This part clamps the round window of a process tank onto a welded, threaded collar. It stays dry, apart from hose-down. Distances run forward (towards the viewer) or back from the collar's end face.

- Collar: male thread DIN 405 Rd 95 x 1/6, full from 2.2 to 18.3 mm back; collar ends 20.5 mm back. Its flat end face, 82 to 90.6 mm diameter, must stop metal to metal on this part.
- Glass: 80 mm diameter, outer face 1.5 mm forward at the stop, within 0.075 mm, of which the gasket's thickness takes 0.05 mm.
- Gasket: flexible ring 83 x 66.5 x 1 mm in front of the glass; it must stay in this part when removed.
- Clear view: 55 mm or more.
- Tool: hook spanner DIN 1810 A 110-115, up to 84 N m.
- Thrust through the gasket: 5.6 kN.
- Room: 125 mm across, 16 mm forward.
- 3,000 a year.

Nothing here touches product, so 304 is enough. A forged ring saves boring out a solid slug; it is turned in two chuckings, then slotted, polished and passivated.

The gasket's seat must lie 2.5 mm forward of the stop face, so both are turned flat and held to 0.025 mm. An undercut 84 mm across and 1.3 mm wide, behind an 81 mm mouth, traps the 83 mm gasket. The lip is 4 mm thick round a 65 mm opening. The thrust is 21 N per mm at its root, and on a 5.6 mm arm that bends it to about 45 MPa.

A relief 7 mm wide lets the threading tool run out, and 11.3 mm of full thread still engages. The 27 mm height ends flush with the collar's back.

Four slots, 11 x 4 mm, suit the spanner and leave 4 mm of wall over the relief. They run the full height, so the cutter passes straight through.

CAD program (CadQuery, mm):

```python
"""Slotted nut, viewing face down at Z = 0; the collar's end face stops at Z = 6.5, and back is up."""

import cadquery as cq

THREAD_D = 95
EDGE_BREAK = 0.3
LEAD_IN = 0.5  # where the glass enters the nut
NUT_D = 112
NUT_H = 27
NUT_CHAMFER = 4.5  # the same on the viewing side
MOUTH_CHAMFER = 2
SLOTS = 4
SLOT_W = 11
SLOT_DEPTH = 4
WINDOW_D = 65
WINDOW_CHAMFER = 1.5
LIP_T = 4  # under the gasket
STOP_H = 2.5  # of the face that the collar tightens against, over the lip
UNDERCUT_D = 84  # keeps the gasket captive and centred in the nut
UNDERCUT_W = 1.3
RELIEF_D = 96
RELIEF_W = 7
RECESS_D = 81  # round the glass
STOP_Z = LIP_T + STOP_H


def rim(body, diameter, z):
    """The circular edge of that diameter at that height."""
    return body.edges("%CIRCLE").filter(
        lambda e: abs(2 * e.radius() - diameter) + abs(e.Center().z - z) < 0.01
    )


nut = cq.Workplane("XY").circle(NUT_D / 2).extrude(NUT_H)
nut = nut.edges("%CIRCLE").chamfer(NUT_CHAMFER)

# Thread down to the stop face, glass pocket and viewing opening
nut = nut.faces(">Z").workplane().hole(THREAD_D, NUT_H - STOP_Z)
nut = nut.faces(">Z").workplane().hole(RECESS_D, NUT_H - LIP_T)
nut = nut.faces(">Z").workplane().hole(WINDOW_D)

# Thread relief and gasket undercut
relief = cq.Workplane("XY", origin=(0, 0, STOP_Z)).circle(RELIEF_D / 2).extrude(RELIEF_W)
undercut = cq.Workplane("XY", origin=(0, 0, LIP_T)).circle(UNDERCUT_D / 2).extrude(UNDERCUT_W)
nut = nut.cut(relief).cut(undercut)

nut = rim(nut, THREAD_D, NUT_H).chamfer(MOUTH_CHAMFER)
nut = rim(nut, RECESS_D, STOP_Z).chamfer(LEAD_IN)
nut = rim(nut, WINDOW_D, 0).chamfer(WINDOW_CHAMFER)
nut = rim(nut, WINDOW_D, LIP_T).chamfer(EDGE_BREAK)

# Spanner slots
slots = (
    cq.Workplane("XY")
    .polarArray(NUT_D / 2, 0, 360, SLOTS)
    .rect(2 * SLOT_DEPTH, SLOT_W)
    .extrude(NUT_H)
)

result = nut.cut(slots)
```
